A robot's drying shield, under 0.2 kg, hangs on this sliding piece, which runs dry in an anodised aluminium T-slot: mouth 8.5 mm, lips 1.5 mm thick, inside 13 mm wide, total depth 4.5 mm. The shield's bracket is held by two M3 thumb screws 66 mm apart, reaching 6.5 mm in, and must sit 2.5 mm off the rail's face so that a 3 mm felt brake between them is squeezed; a fixed box pushes the shield up to about 105 mm to one side of the slot, and the slider must not jam. Users pull it out for cleaning, and 25 a year are needed.

Jamming sets the length. With a push 105 mm off the slot and friction of about 0.2, the slider binds if it is shorter than 2 × 0.2 × 105 = 42 mm. I make it 84 mm, twice that, which also takes the two screws at 66 mm with 9 mm beyond each.

Acetal slides dry on anodised aluminium and does not mind water. At this volume it is milled from 8 mm sheet.

The head is 12.9 mm wide and 2.9 mm thick, the neck 8.4 mm wide, so there is 0.1 mm of play in all in each direction. The neck rises 4.05 mm: through the lip and 2.5 mm beyond, which sets the felt's squeeze. M3 threads go right through the 6.95 mm height, so the screws get 6.5 mm of thread and still end short of the slot's floor.

The model, in build123d:

```python
"""Slider. The bracket lies on z = 0, which is 2.5 above the rail's face; the head is at the bottom."""

from build123d import *

PITCH = {2: 0.4, 2.5: 0.45, 3: 0.5, 4: 0.7, 5: 0.8, 6: 1, 10: 1}  # M10 is a fine thread
TABLE_X = (-243, 70)
RAIL_T = 7
T_MOUTH, T_WIDE, T_LIP, T_DEEP, T_PLAY = 8.5, 13, 1.5, 4.5, 0.1
SLIDER_L = 84
SLIDER_KNOBS = (-33, 33)
SLIDER_FACE = TABLE_X[0] - RAIL_T - 2.5
UP = (0, 0, 1)
HIGH = (Align.CENTER, Align.CENTER, Align.MAX)
CUT = Mode.SUBTRACT


def facing(way, spot=(0, 0, 0)):
    """The plane through spot that looks that way."""
    return Plane(spot, x_dir=(0, 1, 0) if way[0] else (1, 0, 0), z_dir=way)


def on(way, spots):
    return [facing(way, spot).location for spot in spots]


def both(size):
    return -size / 2, size / 2


def slab(x, y, z, mode=Mode.ADD):
    """A block between two values of x, of y and of z."""
    with Locations((min(x), min(y), min(z))):
        Box(abs(x[1] - x[0]), abs(y[1] - y[0]), abs(z[1] - z[0]), align=Align.MIN, mode=mode)


def bore(way, spots, d, depth, mouth=0):
    """Round holes into the face that looks that way, with a 90 degree mouth."""
    with Locations(*on(way, spots)):
        Cylinder(d / 2, depth, align=HIGH, mode=CUT)
        if mouth:
            Cone(d / 2, mouth / 2, (mouth - d) / 2, align=HIGH, mode=CUT)


def tapped(way, spots, m, depth, blind=True):
    bore(way, spots, m, depth)
    if blind:
        bore(way, spots, m - PITCH[m], depth + 2 * PITCH[m])


lip = TABLE_X[0] - RAIL_T - SLIDER_FACE + T_LIP + T_PLAY / 2
back = lip + T_DEEP - T_LIP - T_PLAY
with BuildPart() as slider:
    slab(both(T_WIDE - T_PLAY), both(SLIDER_L), (-back, -lip))
    slab(both(T_MOUTH - T_PLAY), both(SLIDER_L), (-lip, 0))
    tapped(UP, [(0, y, 0) for y in SLIDER_KNOBS], 3, back, blind=False)

result = slider.part
```
